A hobby servo needs a floor that closes its body, supports the free end of its circuit board and holds the lead's rubber grommet. Heights are from the underside, positions from the centre of the outline.

- It meets a metal case, 40.2 x 20.1 mm, at height 6 mm. The case has a rebate 18.5 x 38.6 mm, 1 mm deep, to locate in.
- Four 1.8 mm screws on 15.6 x 35.8 mm come from below. Their heads, 3.4 mm across and 1.5 mm high, must not stand out.
- The board is 16.2 mm wide, with its underside at 3.1 mm and small components below it. One end is soldered to the motor; the other, 16 mm toward the lead, is loose. Its corners are cut back to 2.4 mm from the screws' axes.
- The grommet's neck, 6.2 x 3.4 mm, leaves at the lead end, centred at 4.5 mm, and must be gripped.
- Dry use, some dust. 100,000 a year.

With ribs, lips, recesses and a notch in one small piece, this is a moulding. Glass-filled nylon stands the pressure of the screw heads.

The floor is 1.1 mm thick, which leaves 2 mm under the board for components. Two ribs rise to 3.1 mm and carry its loose end. The blocks over the screw recesses stop at 2.8 mm, so they don't touch it.

Lips 0.8 mm wide and high stand on the rim and enter the case's rebate with 0.05 mm of play on each side. They locate the cover and cover the joint against dust along the sides and ends. They stop at the corner posts, where only the rim, clamped by the screws, keeps dust out.

The corner recesses are 1.6 mm deep, so the heads lie 0.1 mm inside the base. Posts round the holes rise to the joint, and the clamping force passes to the case's rim beside them.

The notch is 5.8 mm wide and 3 mm high, 0.4 mm less than the neck each way, and so squeezes it onto the lead. The mould's gate lies here, hidden by the rubber. The outer bottom edges are bevelled by 1.2 mm.

The model, in CadQuery:

```python
"""Bottom cover."""

import math
import cadquery as cq

LENGTH = 40.2
WIDTH = 20.1
CORNER_R = 1
LOWER_SEAM = 6
DRAFT = 0.6
RIM = 0.8  # of the case, left round its rebate
FIT = 0.1  # play across a rebate
SCREW_X = 15.6  # pattern of the four case screws
SCREW_Y = 35.8
SCREW_HOLE = 2
INSIDE_R = 0.3  # where the floor meets the walls inside
POST_R = 2.1  # round each case screw
BEVEL = 1.2
RECESS_R = 2.5
RECESS_H = 1.6
DIMPLE_D = 2.8
DIMPLE_H = 0.3
DIMPLE_Y = 3.2
PIP_D = 1.2
PIP_H = 0.15
FLOOR = 1.1
LIP = 0.8  # width and height
BOTTOM_WALL = RIM + FIT / 2 + LIP
INNER_W = WIDTH - 2 * BOTTOM_WALL
INNER_L = LENGTH - 2 * BOTTOM_WALL
STEP_Z = 2.8  # top of the blocks over the screw recesses, clear of the board
LEDGE_Y, LEDGE_L, LEDGE_T = 12.5, 1.2, 1  # two ribs under the board's free end
BOARD_Z = 3.1
NOTCH_W, NOTCH_H = 5.8, 3
UP = True, True, False


def taper_of(height, degrees=DRAFT):
    return height * math.tan(math.radians(degrees))


def corners(reach, z=0):
    """The four corners of the case, each rounded about its screw and reaching so far past it."""
    square = cq.Sketch().rect(8, 8).vertices().fillet(reach)
    return (
        cq.Workplane("XY", origin=(0, 0, z))
        .rarray(SCREW_X + 8 - 2 * reach, SCREW_Y + 8 - 2 * reach, 2, 2)
        .placeSketch(square)
    )


def board_room():
    """The room in the bottom cover, less its corner posts and the seats of the board."""
    height = LOWER_SEAM - STEP_Z
    taper = taper_of(height)
    posts = corners(POST_R + taper, STEP_Z).extrude(height, taper=DRAFT)
    upper = (
        cq.Workplane("XY", origin=(0, 0, LOWER_SEAM))
        .rect(INNER_W, INNER_L)
        .extrude(-height, taper=DRAFT)
        .cut(posts)
    )
    lower = (
        cq.Workplane("XY", origin=(0, 0, FLOOR))
        .rect(INNER_W - 2 * taper, INNER_L - 2 * taper)
        .extrude(STEP_Z - FLOOR)
        .cut(corners(RECESS_R + 1, FLOOR).extrude(STEP_Z - FLOOR))
        .faces("<Z")
        .edges()
        .fillet(INSIDE_R)
    )
    ledges = (
        cq.Workplane("XY", origin=(0, LEDGE_Y, FLOOR))
        .rarray(INNER_W, 1, 2, 1)
        .box(2 * LEDGE_L, LEDGE_T, BOARD_Z - FLOOR, centered=UP)
    )
    return upper.union(lower).cut(ledges)


def bevelled(plane, size, depth):
    """A prism that bevels the two bottom edges lying across the plane."""
    half = size / 2 - BEVEL
    return (
        cq.Workplane(plane)
        .polyline([(-half, 0), (half, 0), (half + LOWER_SEAM, LOWER_SEAM), (-half - LOWER_SEAM, LOWER_SEAM)])
        .close()
        .extrude(depth, both=True)
    )


cover = (
    cq.Workplane("XY", origin=(0, 0, LOWER_SEAM))
    .placeSketch(cq.Sketch().rect(WIDTH, LENGTH).vertices().fillet(CORNER_R))
    .extrude(-LOWER_SEAM, taper=DRAFT)
    .intersect(bevelled("XZ", WIDTH, LENGTH))
    .intersect(bevelled("YZ", LENGTH, WIDTH))
    .cut(board_room())
)

# lips that locate it in the middle case
seam = cq.Workplane("XY", origin=(0, 0, LOWER_SEAM))
side_lips = seam.rarray(INNER_W + LIP, 1, 2, 1).rect(LIP, SCREW_Y - 2 * POST_R).extrude(LIP, taper=3)
cover = cover.union(side_lips)
seam = cq.Workplane("XY", origin=(0, 0, LOWER_SEAM))
end_lips = seam.rarray(1, INNER_L + LIP, 1, 2).rect(SCREW_X - 2 * POST_R, LIP).extrude(LIP, taper=3)
cover = cover.union(end_lips)

# notch for the grommet
cover = cover.cut(
    cq.Workplane("XY", origin=(0, LENGTH / 2, LOWER_SEAM - NOTCH_H))
    .box(NOTCH_W, 2 * BOTTOM_WALL + 1, NOTCH_H + LIP, centered=UP)
)

# screw recesses and holes
cover = cover.cut(corners(RECESS_R).extrude(RECESS_H))
cover = cover.cut(
    cq.Workplane("XY").rarray(SCREW_X, SCREW_Y, 2, 2).circle(SCREW_HOLE / 2).extrude(LOWER_SEAM)
)

# dimple with a pip; a sprue here would stand out of the base, so the gate lies under the grommet
dimple = cq.Workplane("XY", origin=(0, DIMPLE_Y, 0)).circle(DIMPLE_D / 2).extrude(DIMPLE_H, taper=45)
pip = cq.Workplane("XY", origin=(0, DIMPLE_Y, DIMPLE_H - PIP_H)).circle(PIP_D / 2).extrude(PIP_H)
cover = cover.cut(dimple).union(pip)

result = cover
```
